Opposite the servo's shaft, a robot's lower leg needs a second pivot that can be fitted after the servo, together with its fork, and taken out again. Sizes in mm from the shaft's axis; z = 0 under the servo's tabs, x toward the foot.
- Fork arm with a 9.5 hole, z = −24.5 to −21.5, turning 175°. It slides on toward the foot with the pivot already in its hole, and then sinks over the shaft.
- Groove in the leg's floor, open at x = −6.2 and closed at 5.6: 5.4 wide at z = −19.2, widening at 30° a side up to z = −17.12.
- From there a channel 5.2 wide, z = −18.4 to −16.8, runs to x = 17. It opens into a window 9 wide in the end wall, which ends at x = 19.4.
- The servo's underside at z = −16.8 lies over it all.
- Standing presses the pivot toward the closed end. A sideways push on the foot can pull it the other way with 4 N.
- No screw can be reached here, and no glue is allowed; tweezers are. 300 a year.

The groove already takes the load of standing, so only the 4 N pull needs a catch. Two prongs run from the dovetail foot through the channel, and their barbs spring out in the window. The barbs' backs are square, so a pull can't cam them out. Tweezers pinch them together to free the piece.

Each prong is 1.7 mm wide, 1.28 mm thick and 11.6 mm long to its barb, and bends 0.5 mm on the way in. The strain is 1.5 × 1.7 × 0.5 / 11.6² = 0.95%, which suits PLA for an occasional change.

The pivot is 9 mm in diameter, but its neck has to pass the groove's 5.4 mm mouth. It starts at 5.2 mm and widens at 45°, reaching full size 0.4 mm before the fork's arm.

I print it solid, standing on its foot. The prongs then bend along the layers, the 45° flare needs no support, and the pivot comes out round.

The model, in build123d:

```python
"""Claw stub. A standing claw presses it against the groove's end; the barbs take what a sideways push on the foot pulls, 4 N with the hip stalled."""

from math import radians, tan
from build123d import *

LAYER = 0.16
EDGE = 0.5
LEAD_IN = 0.3
FIT = 0.3  # a side, where a printed face slides past another
SNUG = 0.1  # a side, where one print is pushed into another that locates it
SERVO_X = (-5.9, 16.7)
POCKET_X = (SERVO_X[0] - FIT, SERVO_X[1] + FIT)
FLOOR_Z = (-120 * LAYER, -107 * LAYER)
STUB_D = 9
NECK_D = 5.2
DOVETAIL = 30
DOVETAIL_END = 5.5
DOVETAIL_TOP = FLOOR_Z[1] + LAYER
PRONG = (1.7, 8 * LAYER)  # width and thickness
PRONG_Y = 2.5  # of their outer faces
BARB = 0.5  # strains a prong by just under 1% as it goes in; its back is square, so that no pull cams it out
BRACKET_Z = (-24.5, 14.5)
CLAW_X = (-11.3, 19.4)


def stub(root_d):
    """The stub that a bracket turns on; it runs out at 45 degrees into a root of that diameter."""
    radius, root, end = STUB_D / 2, FLOOR_Z[0], BRACKET_Z[0]
    with BuildSketch(Plane.XZ, mode=Mode.PRIVATE) as section:
        Polygon((0, root), (0, end), (radius - LEAD_IN, end), (radius, end + LEAD_IN), (radius, root - abs(root_d - STUB_D) / 2), (root_d / 2, root), align=None)
    revolve(section.sketch, Axis.Z)


def dovetail(top, play=0.0):
    """The foot of a claw's stub up to that height, or its groove."""
    narrow = NECK_D / 2 + play
    wide = narrow + (top - FLOOR_Z[0]) * tan(radians(DOVETAIL))
    with BuildSketch(Plane.YZ.offset(POCKET_X[0]), mode=Mode.PRIVATE) as section:
        Polygon((-narrow, FLOOR_Z[0]), (narrow, FLOOR_Z[0]), (wide, top), (-wide, top), align=None)
    return extrude(section.sketch, amount=DOVETAIL_END + play - POCKET_X[0], mode=Mode.PRIVATE)


catch, end, inner = POCKET_X[1] + SNUG, CLAW_X[1] - SNUG, PRONG_Y - PRONG[0]
barb = PRONG_Y + SNUG + BARB
prong = [(DOVETAIL_END, inner - EDGE), (DOVETAIL_END + EDGE, inner), (end, inner), (end, PRONG_Y - LEAD_IN), (catch + EDGE, barb), (catch, barb), (catch, PRONG_Y), (DOVETAIL_END, PRONG_Y)]
with BuildPart() as part:
    add(dovetail(DOVETAIL_TOP))
    chamfer(part.faces().sort_by(Axis.X)[-1].edges().filter_by(Axis.Y, reverse=True), EDGE)
    with BuildSketch(Plane.XY.offset(DOVETAIL_TOP - PRONG[1])):
        for side in (1, -1):
            Polygon(*[(x, side * y) for x, y in prong[::side]], align=None)
    extrude(amount=PRONG[1])
    stub(NECK_D)

result = part.part
```
